Each side of a robot's forearm has a long bay that must be closed against cardboard dust and knocks, yet opened for service; with two on each arm, 800 covers are needed a year. The bay is a round-ended opening of 394 × 82 mm in a flat seat of about 413 × 101 mm. From the middle of that seat, M4 threads lie at (±65, ±46) and (±202, 0), and on one side a belt drive on pulleys up to 62 mm across, centred at −156 and +76 on the long axis, stands up to 18.5 mm above the seat. Under the pulley at −156 lies a bearing cap 79 mm across, which stands 1 mm above the seat; its screw heads reach 5 mm above the seat, within a circle of 78 mm.

The belt drive sets the height. With 21.5 mm inside, the cover clears the pulleys by 3 mm, and a top wall of 3.5 mm makes it 25 mm high.

A folded sheet cover would need welded round ends, and a pressed one needs a die, so I sand-cast it in A356, rim up. The sides lean in from a short skirt to a flat 70 mm wide, which also frees the pattern. The rim is about 10 mm wide and milled flat to close on the seat. Inside it, the cast wall passes the bearing cap by only 0.8 mm, which a sand casting's tolerance can use up. So the screw holes are set out from the middle of the room, and a wall that stands in too far is ground back to its drawn place before the cover is fitted.

The six screws pass through lugs 4 mm thick, at the bottom of 12 mm seats sunk from outside. Each seat is shifted 2 mm outward from its screw. Centred on the screw, the cutter would just break into the room inside; shifted, it leaves nearly 2 mm of wall and opens through the cover's edge, where a key gets in easily.

CAD program (build123d, mm):

```python
"""Side cover."""

import math
from collections import namedtuple
from functools import cache
from build123d import *

V = Vector
X, Y, Z, ORIGIN = V(1, 0, 0), V(0, 1, 0), V(0, 0, 1), V(0, 0, 0)
ADD = Mode.ADD
CUT = Mode.SUBTRACT
Seat = namedtuple("Seat", "name at way size depth cored fit lead turn", defaults=(0, False, 0, 0))
Holes = namedtuple("Holes", "name spots way d depth kind", defaults=("drill",))
Groove = namedtuple("Groove", "name at way bore cord")


def facing(at, way):
    """The work plane at a point, looking along a direction."""
    across = Y if abs(way.X) > 0.5 else X
    return Plane(at, x_dir=across - way * across.dot(way), z_dir=way)


def spots(at, way, points):
    return [facing(at, way).from_local_coords(p) for p in points]


def corners(w, h):
    return [(w / 2, h / 2), (-w / 2, h / 2), (-w / 2, -h / 2), (w / 2, -h / 2)]


STOCK = 3
PITCH = {3: 0.5, 4: 0.7, 5: 0.8, 6: 1, 8: 1.25, 10: 1.5, 12: 1.75}
CLEAR = {3: 3.4, 4: 4.5, 5: 5.5, 6: 6.6, 8: 9, 10: 11, 12: 13.5}
GROOVES = {1: (0.75, 1.3), 1.5: (1.1, 2), 2: (1.5, 2.65)}  # an O-ring's cord: its groove's depth and width
FOREARM_HEIGHT = 104
FOREARM_SPAN = 312
BAY_HEIGHT = 82
BAY = (FOREARM_SPAN + BAY_HEIGHT, BAY_HEIGHT, BAY_HEIGHT / 2)
COVER_BOLTS = [*corners(130, 92), (FOREARM_SPAN / 2 + 46, 0), (-FOREARM_SPAN / 2 - 46, 0)]
COVER_HEIGHT, COVER_SKIRT, COVER_FLAT, COVER_WALL, COVER_LUG = 25, 7, 70, 3.5, 4
COVER_CUTS = [
    Seat("rim", ORIGIN, -Z, (BAY[0] + 30, BAY[1] + 30, BAY[2] + 15), STOCK + 1, (BAY[0] - 4, BAY[1] - 4, BAY[2] - 2)),
    Holes("screw holes", spots(ORIGIN, Z, COVER_BOLTS), -Z, CLEAR[4], COVER_LUG + 2),
    *[Seat("screw seat", p, Z, 12, 18) for p in spots(Z * COVER_LUG, Z, [(u + math.copysign(2, u) * (v == 0), v + math.copysign(2, v) * (v != 0)) for u, v in COVER_BOLTS])],
]


def outline(size):
    """A circle, or a rectangle (width, height, corner radius)."""
    with BuildSketch() as sketch:
        if not isinstance(size, tuple):
            Circle(size / 2)
        elif not size[2]:
            Rectangle(*size[:2])
        elif size[2] >= min(size[:2]) / 2:
            SlotOverall(max(size[:2]), min(size[:2]), rotation=90 * (size[1] > size[0]))
        else:
            RectangleRounded(*size)
    return sketch.sketch.face()


def pad(at, way, shape, height, mode=ADD, draft=0):
    """Extrudes a face or an outline from a work plane."""
    face = shape if isinstance(shape, Face) else outline(shape)
    if draft and not isinstance(shape, (Face, tuple)):
        return spin([(0, 0), (shape, 0), (shape - 2 * height * math.tan(math.radians(draft)), height), (0, height)], at, way, mode)
    return extrude(facing(at, way) * face, height, dir=way, taper=draft, mode=mode)


def spin(profile, at=ORIGIN, way=Z, mode=ADD):
    """Revolves a section of (diameter, height) points."""
    plane = facing(at, way)
    return revolve(Face(Wire.make_polygon([plane.from_local_coords((d / 2, 0, z)) for d, z in chamfered(profile)])), Axis(at, way), mode=mode)


def chamfered(profile):
    """A section's points, with a chamfer at each corner that has a third size."""
    out = []
    for k, (d, z, *size) in enumerate(profile):
        for e, w, *_ in (profile[k - 1], profile[(k + 1) % len(profile)]) if size else ():
            share = size[0] / math.hypot((e - d) / 2, w - z)
            out.append((d + (e - d) * share, z + (w - z) * share))
        out += [] if size else [(d, z)]
    return out


def ring(bore, d, z0, z1):
    return [(bore, z0), (d, z0), (d, z1), (bore, z1)]


def pilot_drill(holes):
    """Diameter and depth of the drill that goes ahead of a tap or reamer."""
    pitch = PITCH.get(holes.d, 1.5)
    return {"drill": (holes.d, holes.depth), "ream": (holes.d - 0.1, holes.depth + 1), "tap": (holes.d - pitch, holes.depth + 2 * pitch)}[holes.kind]


def machine(cuts):
    """Cuts a list of seats, grooves and holes into the piece."""
    seats, holes = [], []
    for cut in cuts:
        if isinstance(cut, Holes):
            d, depth = pilot_drill(cut)
            hole = spin([(0, 0), (cut.d, 0), *([(cut.d, -cut.depth), (d, -cut.depth), (d, -depth)] if cut.kind == "tap" else [(cut.d, -depth)]), (0, -depth)], mode=Mode.PRIVATE)
            holes += [facing(p, cut.way) * hole for p in cut.spots]
        elif isinstance(cut, Groove):
            (depth, width), middle = GROOVES[cut.cord], cut.bore + cut.cord
            seats.append(spin(ring(middle - width, middle + width, -depth, 0), cut.at, cut.way, Mode.PRIVATE))
        elif cut.lead:
            seats.append(spin([(0, 0), (cut.size, 0), (cut.size, cut.depth - cut.lead), (cut.size + 2 * cut.lead, cut.depth), (0, cut.depth)], cut.at, cut.way, Mode.PRIVATE))
        else:
            seats.append(pad(cut.at, cut.way, Rot(0, 0, cut.turn) * outline(cut.size), cut.depth, Mode.PRIVATE))
    for tools in filter(None, (seats, holes)):
        add(tools, mode=CUT)


def edges_at(part, axis, value):
    return [e for e in part.edges() if all(abs((e @ t).dot(axis) - value) < 0.01 for t in (0, 0.3, 0.6, 1))]


def cored(body, *rooms):
    with BuildPart() as casting:
        add(body)
        add(rooms, mode=CUT)
    return casting.part


def cover_form(rows):
    """A long bevelled lid, through rows of (height, width)."""
    with BuildPart() as form:
        for (z0, w0), (z1, w1) in zip(rows, rows[1:]):
            pad(Z * z0, Z, (FOREARM_SPAN + w0, w0, w0 / 2), z1 - z0, draft=math.degrees(math.atan2((w0 - w1) / 2, z1 - z0)))
        fillet(edges_at(form, Z, rows[-1][0]), 4)
    return form.part


def cover_body():
    return cover_form([(-STOCK, FOREARM_HEIGHT - 2), (COVER_SKIRT, FOREARM_HEIGHT - 3), (COVER_HEIGHT, COVER_FLAT)])


def cover_room():
    return cover_form([(-STOCK, BAY_HEIGHT - 1), (COVER_SKIRT, BAY_HEIGHT - 2), (COVER_HEIGHT - COVER_WALL, COVER_FLAT - 4)])


@cache
def cover_casting():
    return cored(cover_body(), cover_room())


casting = cover_casting()
cuts = COVER_CUTS

with BuildPart() as piece:
    add(casting)
    machine(cuts)

result = piece.part
```
